Please design the cover for a mains-driven skimmer head. It closes the top, back and both ends over a base that already has a floor and front wall.

Datum: x = 0 mid-width, y = 0 at the front, z = 0 at the floor's underside.
- Base: 146.4 wide, y = 2 to 106, front wall 86.5 high. Tapped M4 holes in both ends at (y, z) = (9.5, 64) and (84, 6.5).
- Right end: panel timer, 72 front, cut-out 68 to 68.7 square, centred at y = 62.5, z = 48.5.
- Rear: fuse holder, 12.7 hole with 11.9 flats, at x = 40, z = 23; M4 earth stud at x = 60, z = 11.
- Top: carrying handle with M4 threads at x = ±50.8, y = 32, loaded with 80 N.

A 40 W motor with a fan runs inside for 12 hours. Oil and coolant drip from above. 1,500 a year.

Live parts, drips and motor heat together ask for a closed box that still breathes. I make it from 1.5 mm stainless 316, 150 × 108 × 90 mm, which leaves 0.3 mm a side over the base. An 11 mm lip hangs in front of the base's front wall and covers the joint. The blank is turret punched, because a forming tool in the same machine makes the louvres; then it is folded and the corners are welded.

There are two louvres, one in the left end and one in the rear, so that the fan can draw air in at one and out at the other. Each is 89 mm long, stands out 8 mm and opens downward, so drips run past it. The rear one starts at z = 36, above the fuse cap.

The timer's cut-out is 68.2 mm square. The holes for the cover and handle screws are 5 mm for M4, which takes up folding errors between cover and base.

The model, in OpenSCAD:

```openscad
// Cover. Here z = 0 is the underside of the foot below the base: the brief's z = 0, the floor's underside, is at z = FOOT_H.

$fn = 96;

eps = 0.01;
M4 = 4;
M4_WIDE = 5;
SHEET = 1.5;
FOOT_H = 42;
WIDTH = 150;
DEPTH = 108;
HEIGHT = 90;
LIP = 11;
TOP = FOOT_H + HEIGHT;
CORNER_GAP = 0.2;  // corner seams and bend reliefs are drawn without the weld that fills them
CORNER_R = 3;
LOUVRE_L = 89;
LOUVRE_W = 13;
LOUVRE_H = 8;
LOUVRE_Z = 78;
COVER_SCREWS = [[9.5, 106], [84, 48.5]];  // y, z on both sides
HANDLE_SPAN = 101.6;
HANDLE_Y = 32;
// fuse holder and earth stud in the rear wall, below the louvres
FUSE_X = 40;
FUSE_Z = 65;
BOND_X = 60;
BOND_Z = 53;
FUSE_HOLE = 12.7;
FUSE_FLATS = 11.9;
TIMER_Y = 62.5;
TIMER_Z = 90.5;
TIMER_CUTOUT = 68.2;  // IEC 61554: 68 +0.7 for a 72 mm front

bend = 2 * SHEET;  // outside radius; the inside radius is one thickness

// A block on y = 0 with its two upper corners rounded.
module round_top(width, height, r) {
    hull() {
        for (x = [r - width / 2, width / 2 - r])
            translate([x, height - r]) circle(r);
        translate([-width / 2, 0]) square([width, height - r]);
    }
}

// Section of a folded U, its back up and its legs' ends on y = 0.
module channel(width, height) {
    difference() {
        round_top(width, height, bend);
        translate([0, -1])
            round_top(width - 2 * SHEET, height - SHEET + 1, SHEET);
    }
}

module two_flats(across, flats) {
    intersection() {
        circle(d = across);
        square([across, flats], center = true);
    }
}

// A wedge on z = 0 that stands highest along its open edge at y = 0.
// It is rooted eps below z = 0; open extends it past the open edge.
module louvre_hood(open = 0) {
    intersection() {
        rotate([90, 0, 90])
            linear_extrude(LOUVRE_L + 2, center = true)
                polygon([[-open, -eps], [LOUVRE_W, -eps], [LOUVRE_W, 0],
                         [0, LOUVRE_H], [-open, LOUVRE_H]]);
        rotate([90, 0, 0])
            linear_extrude(2 * LOUVRE_W + 2, center = true)
                polygon([[-LOUVRE_L / 2, -eps], [LOUVRE_L / 2, -eps], [LOUVRE_L / 2, 0],
                         [LOUVRE_L / 2 - LOUVRE_H, LOUVRE_H],
                         [LOUVRE_H - LOUVRE_L / 2, LOUVRE_H], [-LOUVRE_L / 2, 0]]);
    }
}

// Places a louvre on the outside of the left and rear walls.
module on_louvred_walls() {
    translate([-WIDTH / 2, DEPTH / 2, LOUVRE_Z]) rotate([90, 0, -90]) children();
    translate([0, DEPTH, LOUVRE_Z]) rotate([90, 0, 180]) children();
}

module side_wall() {
    height = HEIGHT - bend;
    rotate([90, 0, 90])
        linear_extrude(SHEET)
            hull() {
                translate([CORNER_R, CORNER_R]) circle(CORNER_R);
                translate([CORNER_R, 0]) square([DEPTH - CORNER_R, height]);
                translate([0, CORNER_R]) square([DEPTH, height - CORNER_R]);
            }
}

module shell() {
    translate([0, DEPTH - bend, FOOT_H])
        rotate([90, 0, 0])
            linear_extrude(DEPTH - 2 * bend) channel(WIDTH, HEIGHT);

    // Front lip, top and rear wall
    difference() {
        translate([0, DEPTH / 2, FOOT_H])
            rotate([90, 0, 90])
                linear_extrude(WIDTH - 2 * bend, center = true) channel(DEPTH, HEIGHT);
        translate([-WIDTH / 2, -1, FOOT_H - 1])
            cube([WIDTH, SHEET + 2, HEIGHT - LIP + 1]);
    }

    // Below the bends the four walls reach out to the corners
    for (x = [-WIDTH / 2, WIDTH / 2 - SHEET])
        translate([x, 0, FOOT_H]) side_wall();
    wall_w = WIDTH - 2 * (SHEET + CORNER_GAP);
    for (wall = [[0, LIP], [DEPTH - SHEET, HEIGHT]])
        translate([-wall_w / 2, wall[0], TOP - wall[1]])
            cube([wall_w, SHEET, wall[1] - bend]);
}

difference() {
    union() {
        shell();
        on_louvred_walls() louvre_hood();
    }

    on_louvred_walls() translate([0, 0, -SHEET]) louvre_hood(open = eps);

    // Timer cutout in the right wall
    translate([WIDTH / 2 - SHEET - eps, TIMER_Y - TIMER_CUTOUT / 2, TIMER_Z - TIMER_CUTOUT / 2])
        cube([SHEET + 2 * eps, TIMER_CUTOUT, TIMER_CUTOUT]);

    for (p = COVER_SCREWS)
        translate([0, p[0], p[1]])
            rotate([0, 90, 0])
                cylinder(d = M4_WIDE, h = WIDTH + 2, center = true);

    for (x = [-HANDLE_SPAN / 2, HANDLE_SPAN / 2])
        translate([x, HANDLE_Y, TOP - SHEET - eps])
            cylinder(d = M4_WIDE, h = SHEET + 2 * eps);

    // Fuse holder and earth stud
    translate([0, DEPTH + eps, 0])
        rotate([90, 0, 0])
            linear_extrude(SHEET + 2 * eps) {
                translate([FUSE_X, FUSE_Z]) two_flats(FUSE_HOLE, FUSE_FLATS);
                translate([BOND_X, BOND_Z]) circle(d = M4);
            }
}
```
